A control plate of 354 × 100 mm closes a 356 × 102 mm opening in a vehicle's 2 mm steel cover. This part sits behind the cover and gives the plate's 1 mm rubber gasket something to press on. Datum: the cover's crease below the opening, at mid-width. The opening's centre is 58 mm above the crease. Four M10 bolts hold the plate, at 164 mm either side and 20 mm above and below that centre, with no access to their back. With the plate off, a hand must reach two 28 mm plugs behind. Rain runs down the cover. The need is 200 a year.

The plate needs a stiff flat rim, and the bolts need captive threads. A ring of 3 mm S235, laser-cut and welded behind the cover, gives both.

It measures 384 × 120 mm. That laps the cover by 14 mm at the sides and top. Below, it laps only 4 mm and stops 3 mm above the crease, to stay out of the bend.

The gasket seals the plate to the frame, but not the frame to the cover. Rain in the 1 mm gap round the plate can run through that lap wherever the weld is broken. So once the cover is coated, a bead of polyurethane sealant goes all round the frame's outer edge, from behind. Rain can still stand in the lap, where the coating hardly reaches, so both its faces get weld-through primer before welding. The model below notes the bead but doesn't draw it.

The inner opening is 284 × 82 mm, enough for a hand with a plug. It leaves a gasket land of 9 mm above and below and 35 mm at the sides, where the bolts are.

Four 12.6 mm holes centre the pilots of M10 weld nuts. The nuts are welded on before the frame goes in, and are masked when the cover is coated.

The part in CadQuery (millimetres):

```python
"""Panel frame. Welded behind the cover: it seats the control plate's gasket, and a hand reaches the control box's two plugs through it"""

import cadquery as cq

PANEL_W = 354
PANEL_H = 100
PANEL_UP = 58
PANEL_BOLT_X = 164
PANEL_BOLT_GAP = 40
PANEL_FRAME_T, PANEL_LAP, PANEL_OPENING, WELD_NUT_HOLE = 3, 15, (284, 82), 12.6

low, high = PANEL_UP - PANEL_H / 2 - 5, PANEL_UP + PANEL_H / 2 + PANEL_LAP

opening = (
    cq.Workplane("XY", origin=(0, PANEL_UP, 0))
    .rect(*PANEL_OPENING)
    .extrude(PANEL_FRAME_T)
    .edges("|Z")
    .fillet(6)
)
bolt_holes = (
    cq.Workplane("XY", origin=(0, PANEL_UP, 0))
    .rarray(2 * PANEL_BOLT_X, PANEL_BOLT_GAP, 2, 2)
    .circle(WELD_NUT_HOLE / 2)
    .extrude(PANEL_FRAME_T)
)

result = (
    cq.Workplane("XY", origin=(0, (low + high) / 2, 0))
    .rect(PANEL_W + 2 * PANEL_LAP, high - low)  # sealed to the cover all round this edge, after coating
    .extrude(PANEL_FRAME_T)
    .edges("|Z")
    .fillet(6)
    .cut(opening)
    .cut(bolt_holes)
)
```
